The left main rail of a 63 kg robot carries four wheel axles and ties the floor pan to the end members, within 680 mm of length and 76.2 mm of height. From mid-length, with forward positive, and the lower edge, the axles lie 90.5 mm each way at 31.5 up and 271.5 each way at 34.5 up, in 28.58 mm flanged bearings whose flanges seat on faces 25.4 mm apart. A gearbox inside hangs on M5 bolts through 12 mm spacers with 8 mm spigots at (−128, 31.5), (−112, 65.5), (22, 31.5) and (11, 65.5); the pan fixes below at 45, 180 and 315 mm each way, the end members on top at 307 and 324, and two brackets on top at −284, −262, −240, 128, 152, 210 and 282, 4 mm inward of the rail's middle. Outside, rivets hold an upright at (−8, 14.5), (46, 14.5) and (53, 65.5), two struts at 188 each way, 33.5 and 59.5 up, and two doublers, one at (157, 18.5), (157, 41.5) and (157, 64.5), the other at (−327, 12.5), (−327, 64.5) and (−217, 64.5). Half the robot may stand on one wheel, 33 mm outside the rail's middle, and one rail is made a year.

A closed section resists both bending and the twist from overhung wheels, so I take 6061-T6 tube, 76.2 × 25.4 × 3 mm, sawn to 674 mm. Each pair of bearing seats is milled to 28.57 mm through both walls, which keeps the two bearings in line.

With 309 N on one wheel, the outer bearing sees 309 × 43.6 / 20.6 = 654 N. On a seat 28.57 mm wide and 3 mm thick that is 7.6 MPa.

The gearbox holes are stepped. The inner wall has 12 mm holes that let the spacers through; the outer has 8 mm holes for their spigots. The bolts therefore clamp on the outer wall alone and can't crush the tube. Three more stepped holes lie 65.5 mm up, at 71, 95 and 119 mm. They take the tilt motor's bracket on the right rail, which this one mirrors; here they stay empty. The rivet holes go through one wall only.

The part in build123d (millimetres):

```python
"""Side rail left, drawn as the right one and mirrored.

The origin is the tube's middle, 38.1 above its lower edge; x runs forward, y outward and z up.
The heights in the constants count from the ground, which lies 19.5 below the lower edge.
"""

from build123d import *

SHEET = 3
THIN = 2
RIVET_HOLE = 5
HEX_SEAT = 28.57
FRAME_X = 343
PAN_Z = 17.5
FLOOR_Z = PAN_Z + THIN
RAIL_W, RAIL_H, RAIL_WALL, RAIL_Y = 25.4, 76.2, 3, 310
RAIL_X = FRAME_X - 2 * SHEET
PAN_RIVETS_X = (-315, -180, -45, 45, 180, 315)
END_TOP_RIVETS_X = (307, 324)
STRUT_X = 188
STRUT_RIVETS_Z = (53, 79)
WHEEL_D = 102
DROP = 3
AXLE_PITCH = 181
AXLES = [((k - 1.5) * AXLE_PITCH, WHEEL_D / 2 + DROP * (k in (0, 3))) for k in range(4)]
GEARBOX_BOLTS = [(-128, 51), (-112, 85), (22, 51), (11, 85)]
SPACER_HOLE = 12
SPIGOT_HOLE = 8
UPRIGHT_RIVETS = [(-8, 34), (46, 34), (53, 85)]
WORM_BOLTS = [(x, 85) for x in (71, 95, 119)]
ROCKER_DOUBLER_RIVETS = [(157, 38 + 23 * k) for k in range(3)]
CYLINDER_DOUBLER_RIVETS = [(-327, 32), (-327, 84), (-217, 84)]  # their heads lie outside the wheel
FRONT_BRACKET_RIVETS, REAR_BRACKET_RIVETS, BRACKET_RIVET_Y = (128, 152, 210, 282), (-284, -262, -240), 306


def cross_holes(diameter, panel, *points, depth=None):
    """Holes square to a plane, right through or so deep behind it."""
    with BuildSketch(panel) as circles:
        with Locations(*[tuple(p) for p in points]):
            Circle(diameter / 2)
    extrude(circles.sketch, amount=-(depth or 1000), both=not depth, mode=Mode.SUBTRACT)


def local(origin, *points):
    return [(p[0] - origin[0], p[1] - origin[1], *p[2:]) for p in points]


RAIL_TOP_HOLES = [
    *[(end * x, 0) for end in (-1, 1) for x in END_TOP_RIVETS_X],
    *[(x, RAIL_Y - BRACKET_RIVET_Y) for x in (*FRONT_BRACKET_RIVETS, *REAR_BRACKET_RIVETS)]
]
RAIL_MIDDLE = (0, FLOOR_Z + RAIL_H / 2)
STRUT_RIVETS = [(end * STRUT_X, z) for end in (-1, 1) for z in STRUT_RIVETS_Z]
RAIL_SIDE_HOLES = [*UPRIGHT_RIVETS, *STRUT_RIVETS, *ROCKER_DOUBLER_RIVETS, *CYLINDER_DOUBLER_RIVETS]


def make_side_rail_right():
    with BuildPart() as rail:
        with BuildSketch(Plane.YZ):
            Rectangle(RAIL_W, RAIL_H)
            Rectangle(RAIL_W - 2 * RAIL_WALL, RAIL_H - 2 * RAIL_WALL, mode=Mode.SUBTRACT)
        extrude(amount=RAIL_X, both=True)
        cross_holes(HEX_SEAT, Plane.XZ, *local(RAIL_MIDDLE, *AXLES))
        cross_holes(SPIGOT_HOLE, Plane.XZ, *local(RAIL_MIDDLE, *GEARBOX_BOLTS, *WORM_BOLTS))
        cross_holes(SPACER_HOLE, Plane.XZ.offset(RAIL_WALL - RAIL_W / 2), *local(RAIL_MIDDLE, *GEARBOX_BOLTS, *WORM_BOLTS), depth=RAIL_WALL)
        cross_holes(RIVET_HOLE, Plane.XZ.offset(RAIL_W / 2), *local(RAIL_MIDDLE, *RAIL_SIDE_HOLES), depth=RAIL_WALL)
        cross_holes(RIVET_HOLE, Plane.XY.offset(RAIL_H / 2), *RAIL_TOP_HOLES, depth=RAIL_WALL)
        cross_holes(RIVET_HOLE, Plane.XY.offset(RAIL_WALL - RAIL_H / 2), *[(x, 0) for x in PAN_RIVETS_X], depth=RAIL_WALL)
    return rail.part


result = mirror(make_side_rail_right(), Plane.XZ)
```
